Design the hub of a floor robot's drive wheel. Datum: the tyre's middle plane on the axle; plus points toward the gearbox.

1. It carries a soft tyre, 68 mm in diameter and 18 mm wide, with at least 3.5 mm of rubber, tread included. The tyre must never creep.
2. The plastic output shaft is a hexagon, 5.5 mm across flats at +4.4 mm, tapering by 0.5 degrees a side to its end at -3.6 mm. It takes a 2.6 mm thread-forming screw in its end.
3. The bearing's inner ring, 9.8 mm across, ends at +4.4 mm. The hub must hold it against the shaft's shoulder and touch nothing else there. A fixed boss 17.6 mm across surrounds the ring.
4. The gearbox wall lies at +9.8 mm.
5. Loads: 0.5 Nm at stall, and 33 N if the whole robot stands on one wheel.
6. 400,000 a year.

Torque passes from a hexagon to a tyre that must not creep. ABS suits both: it is stiff, and a thermoplastic rubber tyre can be moulded straight over it.

The rim is 60 mm across and 16 mm wide, so 4 mm of rubber fits on it and the tyre can lap its edges by 1 mm. A 2 mm web closes the side away from the gearbox, and six ribs 1.2 mm thick tie rim to centre. The other side is open, which leaves room for the bearing's boss.

The centre ends at +4.4 mm with a face 9.2 mm across, so it presses on the inner ring alone. Its hexagonal socket follows the shaft's taper with 0.06 mm of play. At stall the flats bear 500 / (8 x 3.2² / 2) = 12 MPa, which ABS stands. The socket is 0.2 mm deeper than the shaft is long, so the screw clamps the ring and not the shaft's end. The screw's head is sunk in the web.

The part in build123d (millimetres):

```python
"""Wheel hub."""

import math
from functools import cache
from build123d import *

THIN = 2
DRAFT = 0.6
CLEAR = 2.9
HEX = 5.5
BEARING_W = 5
TRACK = 231
HUB_D = 60
HUB_W = 16
ARM_X = 125.3


def polar(radius, angle, centre=(0, 0)):
    return centre[0] + radius * math.cos(math.radians(angle)), centre[1] + radius * math.sin(math.radians(angle))


def rect(x0, x1, y0, y1, radius=0, grow=0):
    with BuildSketch() as sketch:
        with Locations(((x0 + x1) / 2, (y0 + y1) / 2)):
            Rectangle(abs(x1 - x0) + 2 * grow, abs(y1 - y0) + 2 * grow)
        if radius:
            fillet(sketch.vertices(), radius + grow)
    return sketch.sketch


def tile(centre, length, width, radius=0, turn=0):
    return Pos(*centre) * Rot(0, 0, turn) * rect(-length / 2, length / 2, -width / 2, width / 2, radius)


def disc(diameter, *centres):
    with BuildSketch() as sketch:
        with Locations(*(centres or [(0, 0)])):
            Circle(diameter / 2)
    return sketch.sketch


def hexagon(flats):
    with BuildSketch() as sketch:
        RegularPolygon(flats / 2, 6, major_radius=False)
    return sketch.sketch


def rounded(shape, *corners):
    """The sketch with the corner nearest each (x, y, radius) rounded."""
    with BuildSketch() as sketch:
        add(shape)
        for x, y, radius in corners:
            fillet(sketch.vertices().sort_by_distance((x, y, 0))[0], radius)
    return sketch.sketch


def outline(*corners):
    """A polygon through (x, y) or (x, y, radius)."""
    with BuildSketch() as sketch:
        Polygon(*[corner[:2] for corner in corners], align=None)
    return rounded(sketch.sketch, *[corner for corner in corners if len(corner) > 2])


def prism(shapes, start, end, draft=0, plane=Plane.XY):
    """Sketches extruded from start to end along the plane's normal: true size at start, narrower toward end by the draft."""
    solids = []
    for shape in shapes if isinstance(shapes, list) else [shapes]:
        for face in shape.faces():
            solid = Solid.extrude(face.moved(Pos(0, 0, start)), (0, 0, end - start))
            if draft:
                flanks = [flank for flank in solid.faces() if abs(flank.normal_at().Z) < 0.5]
                solid = solid.draft(flanks, Plane((0, 0, start), z_dir=(0, 0, end - start)), draft)
            solids.append(solid.moved(plane.location))
    return solids


def spun(*corners, at=(0, 0)):
    """A section through (radius, z) or (radius, z, corner radius), revolved about z."""
    return Pos(*at) * Solid.revolve((Plane.XZ * outline(*corners)).face(), 360, Axis.Z)


def pad(*feature, **words):
    add(prism(*feature, **words))


def pocket(*feature, **words):
    add(prism(*feature, **words), mode=Mode.SUBTRACT)


@cache
def make_wheel_hub():
    """About the tyre's middle; it opens toward the gearbox, at +z."""
    half, rim, boss = HUB_W / 2, HUB_D / 2, ARM_X - TRACK / 2 - 0.4 - BEARING_W
    seat = ARM_X - TRACK / 2 - 13.6
    with BuildPart() as hub:
        add(spun((2.8, -half), (rim - 0.15, -half), (rim, 0), (rim - 0.15, half), (rim - 2, half), (rim - 2.3, THIN - half, 0.8), (4.9, THIN - half, 0.5), (4.6, boss), (0, boss), (0, seat - 2), (2.7, seat - 2)))
        pad([tile(polar(16.5, angle), 25, 1.2, 0, angle) for angle in range(0, 360, 60)], -1, THIN - half - 0.5, -DRAFT)
        pocket(hexagon(HEX + 0.06), boss, seat, 0.5)
        pocket(disc(CLEAR), -half, seat)
    return hub.part


result = make_wheel_hub()
```
